A vacuum oven's pipe manifold must stand 40 mm off an upright sheet-steel wall, so that the flexible tube coming through the wall has room for its length; this part carries it there. The manifold's base is 49 × 60 mm, the 60 upright, and is held by two M4 studs at (-18, -22) and (18, 22) from the tube's axis. On that axis a tube connector, 22 across its corners and 22 long, points back at the wall, where the tube passes a 20 mm hole. Manifold, fittings and tubes weigh about 1 kg, the vacuum pulls with some 10 N, and fitters tighten tube nuts on it. The bay is dry and slightly above room temperature; 600 are needed a year.

The loads are small, but a spanner must not twist the manifold, so I want a stiff bridge with two feet rather than a single bracket. One strip of 2 mm DC01, laser cut and bent four times, does it. It is 52 wide and 100 long over the feet, and 40 high.

The legs stand 72 apart over their outsides. After the bends this leaves 64 mm of flat top, enough for the 60 mm base. Each foot has 12 mm of flat for welding to the wall.

A 26 mm hole in the middle passes the connector with 2 mm to spare at its corners, so the manifold can go on with the connector already fitted. Two 4 mm holes take self-clinching M4 studs; the nuts then go on from the open side. The saddle is powder coated together with the wall.

CAD program (OpenSCAD, mm):

```openscad
// Manifold saddle. Its origin is on the tube's axis, in the face that carries the manifold;
// y is up, and z points away from the wall, which lies at z = -40.

$fn = 96;

eps = 0.01;
PLATE = 2;
MANIFOLD_STUDS = [[-18, -22], [18, 22]];
// the manifold's saddle on the wall
SADDLE_H = 40;
SADDLE_W = 52;
SADDLE_SPAN = 70;
SADDLE_L = 100;

function unit(v) = v / norm(v);
function normal(w) = [-w.y, w.x];
function reversed(list) = [for (i = [len(list) - 1 : -1 : 0]) list[i]];

// The arc around the corner p between the directions a and b, at a distance
// to the left of the middle line, which bends to the radius r.
function bend(p, a, b, distance, r) =
    let (
        s = sign(cross(a, b)),
        centre = p + s * r * (normal(a) + normal(b)) / (1 + a * b),
        start = atan2(a.y, a.x) + 90,
        turn = s * acos(a * b),
        steps = ceil($fn * abs(turn) / 360)
    )
    [for (i = [0 : steps])
        let (angle = start + turn * i / steps)
        centre - (s * r - distance) * [cos(angle), sin(angle)]];

// One face of the sheet, at a distance to the left of its middle line.
function skin(points, distance, r) =
    let (
        n = len(points),
        ways = [for (i = [0 : n - 2]) unit(points[i + 1] - points[i])]
    )
    concat(
        [points[0] + distance * normal(ways[0])],
        [for (k = [1 : n - 2])
            each bend(points[k], ways[k - 1], ways[k], distance, r)],
        [points[n - 1] + distance * normal(ways[n - 2])]
    );

module holes(d, z0, z1, at = [[0, 0]]) {
    for (p = at)
        translate([p.x, p.y, z0 - eps])
            cylinder(d = d, h = z1 - z0 + 2 * eps);
}

// The section of a sheet of thickness t whose middle runs through points, bent to the inside radius r.
module folded(points, t, r) {
    polygon(concat(
        skin(points, -t / 2, r + t / 2),
        reversed(skin(points, t / 2, r + t / 2))
    ));
}

m = PLATE / 2;
side = [
    [SADDLE_L / 2, m - SADDLE_H],
    [SADDLE_SPAN / 2, m - SADDLE_H],
    [SADDLE_SPAN / 2, -m]
];

module saddle() {
    difference() {
        rotate([90, 0, 90])
            linear_extrude(SADDLE_W, center = true)
                folded(concat(side, [for (p = reversed(side)) [-p.x, p.y]]), PLATE, PLATE);
        holes(26, -PLATE, 0);
        holes(4, -PLATE, 0, MANIFOLD_STUDS);
    }
}

saddle();
```
